Each magnetic wheel of an underwater crawler hangs on a shaft that comes out of a dry worm gear case. Distances run outward from the case's middle.

1. Two angular contact bearings, 25 x 47 x 12, stand from 28 to 40 mm on either side of the middle.
2. The worm wheel has a 25 mm bore and an 8 mm keyway; its hub reaches from -28 to 14.
3. Two pressure seals for a 24 mm track run between 44 and 58.
4. The wheel hub has a 20 mm bore and a 6 mm keyway, and sits from 74.9 to 125.1. A washer with an M6 screw holds it.
5. Torque is 30 N m, with peaks of 55. Pulling the wheel off bare steel loads it sideways with 1.8 kN at 100 mm.
6. Seawater at 60 bar outside. Twelve a year.

The outer end of this shaft is wet, so it is 316. It is turned, and then ground where bearings and seals run.

Diameters fall toward the wheel: 25 mm journals, the 24 mm seal track and a 20 mm stub. The outer bearing therefore passes over the track without scratching it. A slender taper at the track's end leads the seal lips on.

The track is hard-chromed, because bare steel is too soft for its seals. Bare 316 has about 200 HV, and pressure seals in silty seawater need at least 45 HRC, about 450 HV, or the lips wear grooves into the shaft and leak. Hard chrome has about 900 HV. The drawing calls for it on the track from 40.5 to 73.4: ground to 23.9 mm, plated, and ground again to 24 mm, which leaves 0.05 mm of chrome. Journals and stub are masked, and the chrome's edge at the taper is polished smooth, so that it can't cut the lips.

A 31 mm collar fills the space from 14 to 28, between worm wheel and outer bearing. Sea pressure pushes the shaft in with 452 mm² x 6 MPa = 2.7 kN. The collar passes this through the worm wheel's hub to the far bearing.

The worst bending is where the track begins: 1.8 kN x 59.5 mm = 107 N m, or 80 MPa in the 23.9 mm of steel under the chrome, against a yield of about 205.

Keyways are 32 and 40 mm long. The stub ends 0.5 mm inside the hub, so the washer clamps the hub and not the shaft.

The part in build123d (millimetres):

```python
"""Wheel shaft. Z = 0 is the middle of the gear case."""

from math import radians, tan
from build123d import *

METRIC = {3: (0.5, 3.4, 5.5, 2.5), 4: (0.7, 4.5, 7, 3), 5: (0.8, 5.5, 8.5, 4), 6: (1, 6.6, 10, 5), 8: (1.25, 9, 13, 6)}
LEAD_IN = 0.5
WHEEL_X = 100
DISC_T = 15
MAGNET_T = 20
HUB_FLANGE = MAGNET_T + 0.2  # the discs are drawn onto the hub, never onto the brittle magnet
WHEEL_W = 2 * DISC_T + HUB_FLANGE
SHAFT_D = 25
TRACK_D = 24  # finished size, with 0.05 of hard chrome on steel ground to 23.9
STUB_D = 20
COLLAR_D = 31
JOURNAL_OVER, TRACK_LEAD_IN = 0.005, 1.5  # k5, under each bearing; journals and tracks are plunge-ground to Ra 0.4
JOURNAL_D = SHAFT_D + JOURNAL_OVER
GEAR_KEY = (8, 7, 32, 4)
STUB_KEY = (6, 6, 40, 3.5)
GEAR_X = 200
CASE_W = 56
WORM_GEAR_AT = -7
COLLAR_AT = 14
MAIN_BEARING = (25, 47, 12)
DOWN = (Align.CENTER, Align.CENTER, Align.MAX)


def turned(*corners):
    """Revolves a half section about Z. A corner is (diameter, z), or (diameter, z, chamfer)."""
    spots, line = [Vector(c[0] / 2, c[1]) for c in corners], []
    for k, corner in enumerate(corners):
        beside = (spots[k - 1], spots[(k + 1) % len(spots)])
        line += [spots[k] + (p - spots[k]).normalized() * corner[2] for p in beside] if corner[2:] else [spots[k]]
    with BuildSketch(Plane.XZ, mode=Mode.PRIVATE) as half:
        Polygon(*line, align=None)
    revolve(half.sketch, Axis.Z)


def bore(d, depth, lead_in=0):
    """A flat-bottomed hole down from each current location."""
    Cylinder(d / 2, depth, align=DOWN, mode=Mode.SUBTRACT)
    if lead_in:
        Cone(d / 2, d / 2 + lead_in, lead_in, align=DOWN, mode=Mode.SUBTRACT)


def drilled(d, depth):
    """A blind hole that ends in the drill's point."""
    bore(d, depth)
    with Locations((0, 0, -depth)):
        Cone(0, d / 2, d / 2 * tan(radians(20)), align=DOWN, mode=Mode.SUBTRACT)


def tapped(d, depth):
    """A blind thread; its tap drill goes three pitches deeper."""
    bore(d, depth)
    drilled(d - METRIC[d][0], depth + 3 * METRIC[d][0])


def shaft_keyway(d, key, z, long=None):
    """A DIN 6885 keyway about z, on the +X side of a shaft."""
    with BuildSketch(Plane((d / 2, 0, z), x_dir=(0, 0, 1), z_dir=(1, 0, 0)), mode=Mode.PRIVATE) as slot:
        SlotOverall(long or key[2], key[0] - 0.02)  # P9
    extrude(slot.sketch, -key[3], mode=Mode.SUBTRACT)


WHEEL_SHOULDER = GEAR_X - WHEEL_X - WHEEL_W / 2
BEARING_END = CASE_W / 2 + MAIN_BEARING[2]
COLLAR = [(JOURNAL_D, COLLAR_AT), (COLLAR_D, COLLAR_AT, LEAD_IN), (COLLAR_D, CASE_W / 2, LEAD_IN), (JOURNAL_D, CASE_W / 2)]


def seal_track(shoulder):
    """From a bearing's seat to a stub's shoulder, with a slender lead-in for the lips."""
    return [(JOURNAL_D, BEARING_END), (TRACK_D, BEARING_END + LEAD_IN), (TRACK_D, shoulder - TRACK_LEAD_IN), (TRACK_D - 1, shoulder), (STUB_D - 0.02, shoulder)]


end = WHEEL_SHOULDER + WHEEL_W - 0.5
with BuildPart() as shaft:
    turned((0, -BEARING_END), (JOURNAL_D, -BEARING_END, 1), *COLLAR, *seal_track(WHEEL_SHOULDER), (STUB_D - 0.02, end, 1), (0, end))
    shaft_keyway(JOURNAL_D, GEAR_KEY, WORM_GEAR_AT)
    shaft_keyway(STUB_D, STUB_KEY, WHEEL_SHOULDER + WHEEL_W / 2)
    with Locations((0, 0, end)):
        tapped(6, 15)

result = shaft.part
```
